- Hides the screws at the side of a robot's joint and gives fingers a smooth surface.
- Datum: joint axis; x along the bracket; heights from the joint's middle.
- Bracket cheek: 1.5 mm sheet, outer face at height 22.5. Its end is round, radius 9.5, about the axis. Toward −x it narrows to 16 mm at x −16, then bends away inward, out to x −19.
- Screw heads: four, 4 mm across, on a 14 mm circle at 45°, up to height 24.1.
- Free openings in the cheek: a 2.0 mm hole at (7, 0), and two slots, x −13.2 to −10.8, y ±3.4 to ±6.
- It must stay on when the robot falls over, yet come off without harm whenever a technician needs the screws.
- 16,000 a year, indoors, in view.

Taking it off often rules out glue, and screws would only add heads to hide. The cover snaps on, and PC-ABS is tough enough for hooks and knocks. It is injection moulded with a 1.2 mm wall; a slide forms the hooks.

A 1.94 mm peg in the round hole locates it. Two hooks go through the slots and catch 0.35 mm under the sheet. The barbs' backs slope at 45°, so a firm pull releases them. The peg's shoulder and two small posts set the height.

The roof is at 27 mm, crowned to a 32 mm radius, and leaves at least 0.9 mm over the screw heads. The skirt follows the sheet's round end with 0.3 mm of play and hides 1.2 mm of its edge. At the other end it is cut away 16.5 mm wide, where the bracket bends. Each end also has a small square notch.

The model, in CadQuery:

```python
"""Horn cover."""

import math
import cadquery as cq

YOKE = 19                                   # joint axis to the back of a horn bracket
WIDE = 21
HORN_PCD = 14
T = 1.5
CHEEK = WIDE + T                            # outer face of every bracket
PEG_D = 2
HOOK_X, HOOK_Y, BARB = 12, 6, 0.35          # the covers' hooks
COVER_WALL = 1.2
COVER_RIM, COVER_TOP, COVER_R = 21.3, 27, 11
DRAFT = 1.5


def tan(degrees):
    return math.tan(math.radians(degrees))


BASE_HALF = 8
HORN_CROWN = 32


def outline(z, inset):
    """The cover's outline at height z, moved in by inset: round at one end, square with rounded corners at the other."""
    back, side, r = 0.1 - YOKE + inset, COVER_R - inset, 1.8 - inset
    return (
        cq.Workplane("XY", origin=(0, 0, z))
        .moveTo(0, -side)
        .threePointArc((side, 0), (0, side))
        .lineTo(back + r, side)
        .tangentArcPoint((back, side - r), relative=False)
        .lineTo(back, r - side)
        .tangentArcPoint((back + r, -side), relative=False)
        .close()
        .val()
    )


def cap_body(inset=0):
    """A cover's outside: drafted skirt, a top that is crowned across, and a rounded edge."""
    z0, z1 = COVER_RIM - 2 * bool(inset), COVER_TOP + 1
    foot = inset - 0.05 * bool(inset)
    skirt = cq.Solid.makeLoft([outline(z0, foot), outline(z1, foot + (z1 - z0) * tan(DRAFT))], True)
    crown = (
        cq.Workplane("YZ", origin=(-100, 0, COVER_TOP - HORN_CROWN))
        .circle(HORN_CROWN - inset)
        .extrude(200)
    )
    return cq.Workplane(obj=skirt).intersect(crown).faces(">Z").edges().fillet(1.6 - inset)


def roof(y):
    """Mid-height of the crowned wall at y."""
    return COVER_TOP - COVER_WALL / 2 - y ** 2 / (2 * HORN_CROWN)


HOOK = [(HOOK_Y - 1, WIDE - 1.4), (HOOK_Y - 0.08, WIDE - 1.4), (HOOK_Y + BARB, WIDE - 0.55), (HOOK_Y + BARB, WIDE - 0.35), (HOOK_Y - 0.01, WIDE), (HOOK_Y - 0.01, CHEEK), (HOOK_Y + BARB, CHEEK)]  # the barb's back slopes 45 degrees, so that the cover pries off
HOOK_HALF = 1


def horn_cover_notch():
    return (
        cq.Workplane("YZ", origin=(-YOKE - 30, 0, 0))
        .polyline([(-BASE_HALF - 0.5, 15), (BASE_HALF + 0.5, 15), (BASE_HALF + 0.2, CHEEK + 0.1), (-BASE_HALF - 0.2, CHEEK + 0.1)])
        .close()
        .extrude(33)
    )


def end_notch(x):
    """A small square notch in the skirt, at that end of a cover."""
    low, high = COVER_RIM - 2, COVER_TOP - 1.8
    return (
        cq.Workplane("YZ", origin=(x, 0, 0))
        .polyline([(2.8, low), (2.5, high), (-2.5, high), (-2.8, low)])
        .close()
        .extrude(2.2, both=True)
    )


cover = (
    cap_body()
    .cut(cap_body(COVER_WALL))
    .cut(horn_cover_notch())
    .cut(end_notch(-YOKE))
    .cut(end_notch(COVER_R))
)

# Three seats on the plate, a chamfered peg that locates it, and two hooks that snap through it
peg_r = (PEG_D - 0.06) / 2
peg = (
    cq.Workplane("XZ", origin=(HORN_PCD / 2, 0, 0))
    .polyline([
        (0, roof(0)),
        (1.4, roof(0)),
        (1.4 - (roof(0) - CHEEK) * tan(DRAFT), CHEEK),
        (peg_r, CHEEK),
        (peg_r, WIDE + 0.5),
        (peg_r - 0.4, WIDE + 0.1),
        (0, WIDE + 0.1),
    ])
    .close()
    .revolve(360, (0, 0, 0), (0, 1, 0))
)

seat_top = roof(HORN_PCD / 2)
seat = (
    cq.Workplane("XZ", origin=(0, HORN_PCD / 2, 0))
    .polyline([(0, seat_top), (0.9, seat_top), (0.9 - (seat_top - CHEEK) * tan(DRAFT), CHEEK), (0, CHEEK)])
    .close()
    .revolve(360, (0, 0, 0), (0, 1, 0))
)

hook = (
    cq.Workplane("YZ", origin=(-HOOK_X, 0, 0))
    .polyline([*HOOK, (HOOK_Y + BARB + 0.04, roof(HOOK_Y)), (HOOK_Y - 1.06, roof(HOOK_Y))])
    .close()
    .extrude(HOOK_HALF, both=True)
)

result = (
    cover
    .union(peg)
    .union(seat)
    .union(seat.mirror("XZ"))
    .union(hook)
    .union(hook.mirror("XZ"))
)
```
